- Closes the front of a pump housing and supports the outlet valve's lever. Datum: the pump's vertical axis and the horizontal outlet axis.
- Housing: about 54 mm outside, its front half open from 33.5 mm below the outlet axis to 27.5 above. An outer lip on each side edge stands 1.5 mm forward. The joint is permanent.
- Outlet core: 19.9 mm across, on the outlet axis. A strap crosses it 46 mm out.
- Valve plug: upright, 35.5 mm out. A bush threaded 14 × 1, 11.4 to 16.6 mm above the outlet axis, holds its spring and pushes up with 40 N.
- Lever: needs stops 90° apart, one with the arm straight out along the outlet, the other anticlockwise from there, seen from above. Its lug is 25° wide, 8.6 mm in radius, 18 to 20.5 mm up, centred 22.5° anticlockwise from the arm. The arm runs above the lug. Wear lowers the lever by up to 0.7 mm; turning takes about 0.25 N m.
- Acid drips; 121 °C steam.
- Yearly need: 5,000.

Most of this part is a cover, but it also takes the spring's 40 N and the lever's blows. It stays outside the liquid, so moulded PP serves.

- **Hollow:** the bore is 20.2 mm at the mouth and widens inward, so the core draws out at the back. The general wall is 3 mm, thinning to 1.6 mm at the mouth.
- **Bush thread:** a block of material is left round the hole, which is tapped after moulding. The hole is moulded at 13 mm, as a 14 mm one would leave a 14 × 1 tap nothing to cut. Over 5.2 mm of thread, 40 N gives 40/(π × 14 × 5.2/2) = 0.35 MPa in shear.
- **Deck:** it lies 17 mm above the outlet axis, 1 mm under the lever, so the lever can sink by 0.7 mm without touching.
- **Stops:** two pegs rise 2.5 mm from the deck. They meet the lug over 1.5 mm of height and stay 1 mm below the arm. At 7.9 mm radius, 0.25 N m is 32 N. A peg is 4.1 mm long there, so shear is 32/(1.5 × 4.1) = 5 MPa.
- **Side edges:** they are stepped to lap behind the housing's lips before welding.

CAD program (CadQuery, mm):

```python
"""Snout. Z is the pump's vertical axis; the outlet axis lies at z = 70 and runs out towards -Y."""

import cadquery as cq

BODY_Z, BODY_TOP = 209.5, 310.5
NOZZLE_Z = 279.5
BODY_D = 53
BODY_TOP_D = 54.5
SNOUT_L = 45
SNOUT = [(SNOUT_L, 11.7, 11.8, 11.8), (12, 20.5, 14.5, 23)]  # reach, half width, rise, drop
SNOUT_BLEND, SNOUT_WALL, SNOUT_Z, SNOUT_TOP = 15, 3, 246, 307
CORE_D = 20
FRONT_Y = 35.5
DECK = 17
TOWER_D = 18
BUSH_D = 14
BUSH_HOLE_D = BUSH_D - 1  # as moulded, for a 14 x 1 tap
LEVER_TURN = 90
LEVER_LUG_AT, LEVER_LUG, PEG, PEG_H = 22.5, 25, 30, 2.5  # the lever's stops
PEGS = [LEVER_LUG_AT - (LEVER_LUG + PEG) / 2, LEVER_LUG_AT + (LEVER_LUG + PEG) / 2 + LEVER_TURN]


def sector(inner, outer, middle, angle, z, height):
    return (
        cq.Workplane("XZ")
        .moveTo(inner, z)
        .rect(outer - inner, height, centered=False)
        .revolve(angle, (0, 0, 0), (0, 1, 0))
        .rotate((0, 0, 0), (0, 0, 1), middle - angle / 2)
    )


def teardrop(plane, big, small, reach):
    """Two circles on the x axis and the tangents between them."""
    s = (big - small) / 2 / reach
    c = (1 - s * s) ** 0.5
    return (
        cq.Workplane(plane)
        .moveTo(big / 2 * s, big / 2 * c)
        .threePointArc((-big / 2, 0), (big / 2 * s, -big / 2 * c))
        .lineTo(reach + small / 2 * s, -small / 2 * c)
        .threePointArc((reach + small / 2, 0), (reach + small / 2 * s, small / 2 * c))
        .close()
    )


def snout_window():
    """The part of the body's wall that is moulded with the snout, with a step to locate it."""
    low, high = SNOUT_Z - BODY_Z, SNOUT_TOP - BODY_Z
    steps = (
        cq.Workplane("XY")
        .pushPoints([(side * (BODY_D / 2 + 1), 0) for side in (1, -1)])
        .box(4, 3, BODY_TOP)
    )
    return (  # the seam lets the snout be cored
        cq.Workplane("YZ")
        .polyline([(0, low), (0, high), (-60, high + 0.7), (-60, low - 0.7)])
        .close()
        .extrude(BODY_D, both=True)
        .cut(steps)
    )


def blended(wall):
    """The body's outside with the snout run into it, or that shape a wall further in."""
    body = cq.Workplane(
        obj=cq.Solid.makeCone(BODY_D / 2 - wall, BODY_TOP_D / 2 - wall, BODY_TOP - BODY_Z)
    ).rotate((0, 0, 0), (0, 0, 1), 90)
    sections = []
    for reach, half, rise, drop in SNOUT:
        plane = cq.Plane((0, -reach, NOZZLE_Z - BODY_Z + (rise - drop) / 2), (0, 0, 1), (0, -1, 0))
        sections.append(cq.Workplane(plane).ellipse((rise + drop) / 2 - wall, half - wall).val())
    # the edge where the snout meets the body
    joint = cq.selectors.BoxSelector((-BODY_D, -28, 1), (BODY_D, -5, BODY_TOP - BODY_Z - 1))
    return (
        body.union(cq.Workplane(obj=cq.Solid.makeLoft(sections)))
        .edges(joint)
        .fillet(SNOUT_BLEND + wall)
    )


def stop_pegs():
    return [sector(BUSH_D / 2 + 0.15, TOWER_D / 2 - 0.35, middle, PEG, DECK - 1, PEG_H + 1) for middle in PEGS]


def snout_hollow(wall):
    """The room in the snout, less a beam that carries the plug bush's thread."""
    beam = (
        cq.Workplane("XZ", origin=(0, TOWER_D / 2 - FRONT_Y, NOZZLE_Z - BODY_Z + DECK))
        .placeSketch(cq.Sketch().rect(TOWER_D, TOWER_D - 1).vertices().fillet(3))
        .extrude(TOWER_D + 2, taper=-1)
    )
    return blended(wall).cut(beam)


def snout_bore():
    return cq.Workplane(
        obj=cq.Solid.makeCone(
            CORE_D / 2 + 0.1,
            CORE_D / 2 + 0.7,
            SNOUT_L,
            cq.Vector(0, -SNOUT_L, NOZZLE_Z - BODY_Z),
            cq.Vector(0, 1, 0),
        )
    )


nozzle = NOZZLE_Z - BODY_Z

deck_plane = cq.Plane((0, -FRONT_Y / 2, nozzle + DECK), (0, -1, 0), (0, 0, 1))
deck = teardrop(deck_plane, TOWER_D + 2, TOWER_D - 0.6, FRONT_Y / 2).extrude(-DECK / 2, taper=-3)

part = blended(0).union(deck)  # deck under the lever
for peg in stop_pegs():
    part = part.union(peg.rotate((0, 0, 0), (0, 0, 1), -90).translate((0, -FRONT_Y, nozzle)))

bush_hole = cq.Workplane("XY", origin=(0, -FRONT_Y, nozzle)).circle(BUSH_HOLE_D / 2).extrude(DECK)
bush_seat = (
    cq.Workplane("XY", origin=(0, -FRONT_Y, nozzle + DECK))
    .circle((BUSH_D + 0.1) / 2)
    .extrude(DECK, taper=-1)
)

result = (
    part.cut(snout_hollow(SNOUT_WALL))
    .intersect(snout_window())
    .cut(snout_bore())
    .cut(bush_hole)
    .cut(bush_seat)
)
```
